We need a coloured trim piece that also holds the microphone in a toy robot's chest. Take heights from the floor and y from the wheel axle, front negative.

The chest wall is 2 mm thick and curved, with its outside near y −25. It has a round-ended window of 9.5 × 2.6 mm, centred at height 34.9. Directly under that window is a sound slit, 4.4 mm wide, from height 33.3 to 33.6.

The microphone comes in a rubber sleeve, 7.5 mm across and 3.5 long. Its axis is at height 32.1, and its front belongs at y −21. It is pushed in from behind and must stay there by itself, with sound reaching it from the slit only.

Just above, a moving button's flange can come down to height 37.0; nothing of yours may touch it. Handling loads only, dry rooms, 200,000 a year.

One ABS moulding does both jobs. A bar of 9.4 × 2.5 mm fills the window and stands 0.7 mm proud. Behind the wall, a plate of 11.8 × 9.2 mm follows the chest's inner curve, which gives a face for glue and seals round the slit. The plate's top is at 36.7, so 0.3 mm remains under the button's lowest position.

The microphone sits in a cup 9.1 mm across, no higher than the plate, so there is no step on which the button could catch. The cup's mouth is 7.25 mm, 0.25 less than the rubber sleeve, and that squeeze holds it. This leaves a wall of 0.9 mm. A ledge stops the sleeve at y −21, with a shallow chamber before it.

A port of 4.4 × 1.1 mm at height 33.25 joins the chamber to the slit. Bar, plate, cup and port all lie along y, so a plain two-part mould makes them.

The part in FreeCAD (millimetres):

```python
"""Microphone trim."""

import math
import FreeCAD as App
import Part
from FreeCAD import Vector

WALL = 2.0
DRAFT = 0.6  # ribs, bosses and bores
X, Y = Vector(1, 0, 0), Vector(0, 1, 0)
AXLE_Z, DRUM_R, BODY_END = 27, 26, 33
CHEST_RADII = [26.3, 27.5, 31, 38, 44.5, 46.8, 48.5, 44.3, 36.6, 30.4, 27.6, 26.3,
               25.6, 25.4, 25.4, 25.1, 23.8, 22.6, 22.4, 22.9, 24.6, 25.5, 25.8, 26]
BODY_ROWS = [(0, 1, 1), (6, 1, 1), (12, 0.99, 0.98), (17.5, 0.96, 0.87), (22, 0.87, 0.62), (25.2, 0.72, 0.38), (27.1, 0.53, 0.23),
             (28.1, 0.34, 0.16), (28.8, 0.18, 0.12), (29.8, 0.07, 0.07), (31.2, 0.02, 0.03), (BODY_END, 0, 0)]
TRIM, TRIM_Z, TRIM_PROUD = (9.4, 2.5), 34.9, 0.7
MIC_D = 7.5
MIC_H = 3.5
MIC_Y = -21
MIC_Z = 32.1
MIC_PORT = (4.4, 1.1)
MIC_PORT_Z = 33.25
TRIM_PLATE = (11.8, 9.2, 0.9)  # wide, high, and how far its back lies before the microphone
MIC_CUP_D = 9.1  # plate and cup stay below the button's flange, also when the button lies on its window's sill


def slope(degrees):
    return math.tan(math.radians(degrees))


def polar(radius, degrees):
    return Vector(radius * math.cos(math.radians(degrees)), radius * math.sin(math.radians(degrees)), 0)


def post(at, way, d, length, draft=DRAFT):
    """A round post or hole that is d across at its start, and widens by the draft along way."""
    if not draft:
        return Part.makeCylinder(d / 2, length, at, way)
    return Part.makeCone(d / 2, d / 2 + length * slope(draft), length, at, way)


def slot_wire(size, y, z):
    """A slot's outline around x = 0, square to y."""
    r = size[1] / 2
    u = size[0] / 2 - r
    a, b = Vector(-u, y, z - r), Vector(u, y, z - r)
    c, d = Vector(u, y, z + r), Vector(-u, y, z + r)
    return Part.Wire([
        Part.LineSegment(a, b).toShape(),
        Part.Arc(b, Vector(u + r, y, z), c).toShape(),
        Part.LineSegment(c, d).toShape(),
        Part.Arc(d, Vector(-u - r, y, z), a).toShape(),
    ])


def slot_prism(size, y, z, length, draft=DRAFT):
    """A slot, standing at y, drawn along -y; it narrows by the draft."""
    end = [s - 2 * length * slope(draft) for s in size]
    return Part.makeLoft([slot_wire(size, y, z), slot_wire(end, y - length, z)], True, True)


def spline(points):
    curve = Part.BSplineCurve()
    curve.interpolate(Points=points, PeriodicFlag=True, Parameters=[float(k) for k in range(len(points) + 1)])
    return Part.Wire([curve.toShape()])


def tangents(ring):
    return [(ring[(j + 1) % len(ring)] - p).normalize() + (p - ring[j - 1]).normalize() for j, p in enumerate(ring)]


def skin(rings, axis, inset):
    """A smooth solid through rings of points that follow each other along axis, lying inset under them."""
    wires, last = [], len(rings) - 1
    for i, ring in enumerate(rings):
        ways = [b - a for a, b in zip(rings[max(i - 1, 0)], rings[min(i + 1, last)])]
        points = [p + way.cross(about).normalize() * inset for p, way, about in zip(ring, ways, tangents(ring))]
        if i in (0, last):
            level = ring[0].dot(axis)
            points = [p + axis * (level - p.dot(axis)) for p in points]
        wires.append(spline(points))
    return Part.makeLoft(wires, True, False, False, 8)


def chest_skin(inset):
    rings = []
    for x, chest, waist in [(-x, *rest) for x, *rest in BODY_ROWS[:0:-1]] + BODY_ROWS:
        radii = [DRUM_R + (r - DRUM_R) * (chest if r > DRUM_R else waist) for r in CHEST_RADII]
        points = [polar(r, 360 * k / len(radii)) for k, r in enumerate(radii)]
        rings.append([Vector(x, p.x, AXLE_Z + p.y) for p in points])
    return skin(rings, X, inset)


back = Vector(0, MIC_Y + MIC_H, MIC_Z)
trim = slot_prism(TRIM, -22.5, TRIM_Z, 8).common(chest_skin(-TRIM_PROUD))

wide, high, gap = TRIM_PLATE
plate = Part.makeBox(wide, MIC_Y - gap + 30, high, Vector(-wide / 2, -30, MIC_Z - high / 2))
corners = [e for e in plate.Edges if e.BoundBox.YLength > 1]
plate = plate.makeFillet(2, corners)
trim = trim.fuse(plate.common(chest_skin(WALL + 0.02))).removeSplitter()

trim = trim.fuse(post(back, -Y, MIC_CUP_D, MIC_H + 1)).removeSplitter()
trim = trim.cut(post(back, -Y, MIC_D - 0.25, MIC_H, -DRAFT))  # it squeezes the rubber sleeve
trim = trim.cut(post(back, -Y, MIC_D - 0.9, MIC_H + 0.8, 0))
trim = trim.cut(slot_prism(MIC_PORT, MIC_Y, MIC_PORT_Z, 8, -DRAFT))  # sound comes in by a slit under the bar

result = trim.removeSplitter()
Part.show(result)
```
